We need the piston that opens a catapult's air valve. Pilot air at up to 10 bar comes in behind it through the valve's cap, and it must push a poppet stem 12 mm forward, at first against 450 N of air load.

Distances are from the cap's inner face. The valve bore is 50 mm. With the valve shut, the stem's end stands at 9 mm; it is 12 mm thick, with an M5 thread in its end. A return spring, 32 mm outside, goes round the stem and bears on a step at 41 mm. It needs 32 mm of length when shut and gives 53 N there, 93 N open. On that step lies a rubber bumper ring, 3 mm thick and 34 mm inside, which ends the travel. The air is dry to damp, from -20 to +40 °C. 200 a year.

The piston has to seal in a 50 mm bore, carry the stem and leave the spring its 32 mm. All of that is round, so it is turned from 6061-T6 bar.

It is a cup, 49.8 mm across and 25 long. The 8 mm floor starts 1 mm off the cap, so air can spread behind it at once, and its other side meets the stem at 9 mm. The spring stands inside the cup, in a 34 mm recess. The cup's rim lands on the bumper after exactly 38 - 26 = 12 mm.

A countersunk M5 screw joins floor and stem; about 5 mm of metal stays under its cone. The O-ring groove is 44.8 mm in diameter and 4 wide, which squeezes a 3 mm cord to 2.6 mm. Behind it the wall is still 5.4 mm. At 10 bar the piston pushes with 1.96 kN, far above the 450 N and the spring together.

The part in CadQuery (millimetres):

```python
"""Pilot piston. z = 0 is its face toward the cap, 1 mm from the cap's inner face with the valve shut; z points toward the stem."""

import cadquery as cq

PILOT_L = 25
PILOT_FLOOR = 8
COIL = {"wire": 2.5, "outer": 32, "active_coils": 4, "free_length": 48, "fitted_length": 32}  # 53 N shut, 93 N open

SPRING_ROOM = COIL["outer"] + 2
# (diameter, z) from the low end up
OUTSIDE = [(48.8, 0), (49.8, 0.5), (49.8, PILOT_L - 1), (47.8, PILOT_L)]
INSIDE = [(0, 0), (0, PILOT_FLOOR), (SPRING_ROOM, PILOT_FLOOR), (SPRING_ROOM, PILOT_L)]

piston = (
    cq.Workplane("XZ")
    .polyline([(d / 2, z) for d, z in [*OUTSIDE, *reversed(INSIDE)]])
    .close()
    .revolve(360, (0, 0), (0, 1))
)

groove = cq.Workplane("XY", origin=(0, 0, 8)).circle(44.8).circle(44.8 / 2).extrude(12 - 8)

result = (
    piston.cut(groove)
    .faces("<Z")
    .workplane(origin=(0, 0, 0))
    .cskHole(5.5, 11.2, 90)
)
```
